- One closes each end of a motor rotor's row of cores and magnets, supports the end of the sleeve round them, and offers metal that can be removed for balancing.
- Shaft seat: 29.96 mm across. The front ring stops against a 32 mm shoulder; the rear one has 4 mm of seat behind the last core. Both slide on from the rear.
- Magnets: outside 48.9 mm, six poles of alternating sign, ending 0.25 mm short of the ring's face.
- Sleeve: bore 49.2 mm, glued on.
- The rotor weighs about 2.4 kg and turns at up to 2,800 rpm. It must reach balance grade G2.5.
- Dry air, warm from the winding.
- Two per motor, 600 a year.

The ring lies across the ends of magnets of opposite sign. Ordinary steel there would lead flux from one pole to the next, so it is a non-magnetic stainless, 303, which also turns and drills easily. It is parted off bar and faced.

The outside is 48.9 mm, level with the magnets. The sleeve then has the same 0.15 mm adhesive gap over its whole length and doesn't end on bare magnet corners.

At 3 mm thick it has metal to give away. G2.5 at 2,800 rpm allows 2.5 / 293 mm × 2,400 g = 20 g mm. A flat-bottomed hole, milled 6 mm wide and 2 mm deep, takes out 0.45 g; at 20 mm radius that corrects 9 g mm and leaves 1 mm. A drill won't do: its point adds 1.8 mm and would reach the magnets.

Nine such holes, 20° apart round half a ring, correct about 50 g mm. That isn't enough for the index disc at the shaft's rear end: its notch lacks 2.8 g at 37 mm radius, about 100 g mm, and lies 80 mm behind the rear ring. With that disc as drawn the rotor misses G2.5. So before any disc is made, its designer is asked for two 6 mm holes through the 6.5 mm rim, at 35.5 mm radius and 10° to either side of the point opposite the notch; they take out 1.4 g each, together about 100 g mm. The rings then trim what is left.

The bore is 30.1 mm, for adhesive on the seat. One edge has a 0.5 mm chamfer as a lead-in. On the front ring it still leaves about 0.45 mm of face against the shoulder.

CAD program (build123d, mm):

```python
"""End ring."""

from build123d import *

EDGE = 0.5  # usual chamfer
CORE_BORE = 30
MAGNET_D = 48.9
END_RING_T = 3
UP = (Align.CENTER, Align.CENTER, Align.MIN)


def boss(d, low, high, mode=Mode.ADD):
    with Locations((0, 0, low)):
        Cylinder(d / 2, high - low, align=UP, mode=mode)


def rims(piece, *places):
    """The round edges at these (diameter, height)."""
    return [e for e in piece.edges().filter_by(GeomType.CIRCLE) for d, z in places
            if abs(2 * e.radius - d) < 1e-4 and (e.arc_center - Vector(0, 0, z)).length < 1e-4]


d = MAGNET_D
inner = CORE_BORE + 0.1
length = END_RING_T
lead = EDGE

with BuildPart() as ring:
    boss(d, 0, length)
    Hole(inner / 2)
    if lead:
        chamfer(rims(ring, (inner, 0)), lead)

result = ring.part
```
